Cooling air is blown forward along a motor's fins. This cover closes the upper half of that duct. Lengths run forward from the housing's rear face, heights from the shaft axis.
- Housing: 535 mm long. Screw ribs 127.5 mm to either side, with M4 threads 45 mm up, at 26, 244 and 462 mm. A side strip that stands further out reaches up to 28 mm. On top, fin tips reach 126 mm and two ribs 127.5 mm.
- Band behind: 258.6 mm square outside, corners cut by 42 mm and rounded to 20 mm; the cover should continue its outline.
- Socket plate on top: 142 mm wide, from 0 to 208 mm, top face at 129 mm.
- Lifting bush on top: 26 mm across, at 297 mm.
- The front 40 mm of the housing or more stays open as air outlet.
- Printing hall, hands and tools. 3,000 a year.

One sheet over the top needs no seams along the duct and fixes itself to both sides with six M4 screws. DC01 of 1.5 mm bends easily and stands up to knocks; paint protects it.

Four 45° bends with a 20 mm outside radius follow the band's outline, so the cover measures 258 mm across and its inner faces land on the screw ribs. It is 486.7 mm long, which leaves 48 mm of fins open at the front.

The lower edges stop 30 mm above the axis, 2 mm clear of the side strip. A notch 143 mm wide, open to the rear, takes the socket plate with 0.5 mm on each side. The bush passes a 28 mm hole, so lifting loads never reach the sheet. Laser cutting gives all openings in the flat, and the long edges are broken by 0.3 mm for the fitter's hands.

CAD program (CadQuery, mm):

```python
"""Upper cover. z runs rearward from its front edge, which lies 487 mm ahead of the housing's rear face; y is up from the shaft axis.

Stations named _X count rearward from the motor's flange face, 583 mm ahead of the housing's rear face.
"""

import math
import cadquery as cq

HALF = 129                      # half the width over the covers
CORNER, CORNER_R = 42, 20       # the cut corners of cover and band
CLEAR = {3: 3.4, 4: 4.5, 5: 5.5, 6: 6.6, 8: 9.0}
EDGE_BREAK = 0.3
HOUSING_X, HOUSING_L = 48, 535
HOUSING_END = HOUSING_X + HOUSING_L
RIB_AT = 45
LIFT_X = 286
EYE_BUSH_D = 26                 # bears the whole collar of a DIN 580 M10 eye
SHEET = 1.5
COVER_X, COVER_EDGE = 96, 30
COVER_L = HOUSING_END - COVER_X - 0.3
COVER_SCREWS_X = (121, 339, 557)
PLATE_X = 375
PLATE_HALF = 71


def octagon(half, corner, radius, length):
    side = half - corner
    points = [(half, side), (side, half), (-side, half), (-half, side), (-half, -side), (-side, -half), (side, -half), (half, -side)]
    return cq.Workplane("XY").polyline(points).close().extrude(length).edges("|Z").fillet(radius)


COVER_NOTCH = (PLATE_X - 0.5 - COVER_X, PLATE_HALF + 0.5)       # where it starts, half width
COVER_BUSH_D = EYE_BUSH_D + 2

below = cq.Workplane("XY").box(4 * HALF, 2 * HALF, 3 * COVER_L).translate((0, COVER_EDGE - HALF, 0))
notch = (
    cq.Workplane("XY", origin=(0, HALF, COVER_NOTCH[0]))
    .box(2 * COVER_NOTCH[1], 4 * SHEET, COVER_L, centered=(True, True, False))
)
bush_hole = (
    cq.Workplane("XZ", origin=(0, HALF, LIFT_X - COVER_X))
    .circle(COVER_BUSH_D / 2)
    .extrude(2 * SHEET)
)
screw_holes = (
    cq.Workplane("YZ")
    .pushPoints([(RIB_AT, x - COVER_X) for x in COVER_SCREWS_X])
    .circle(CLEAR[4] / 2)
    .extrude(2 * HALF, both=True)
)

cover = (
    octagon(HALF, CORNER, CORNER_R, COVER_L)
    .cut(octagon(HALF - SHEET, CORNER - SHEET * (2 - math.sqrt(2)), CORNER_R - SHEET, COVER_L))
    .cut(below)
    .cut(notch)
    .cut(bush_hole)
)
cover = (
    cover.faces().filter(lambda face: face.Area() < 2 * SHEET * COVER_L)
    .edges().filter(lambda edge: edge.Length() > 2 * SHEET)
    .chamfer(EDGE_BREAK)
    .cut(screw_holes)
)

result = cover
```
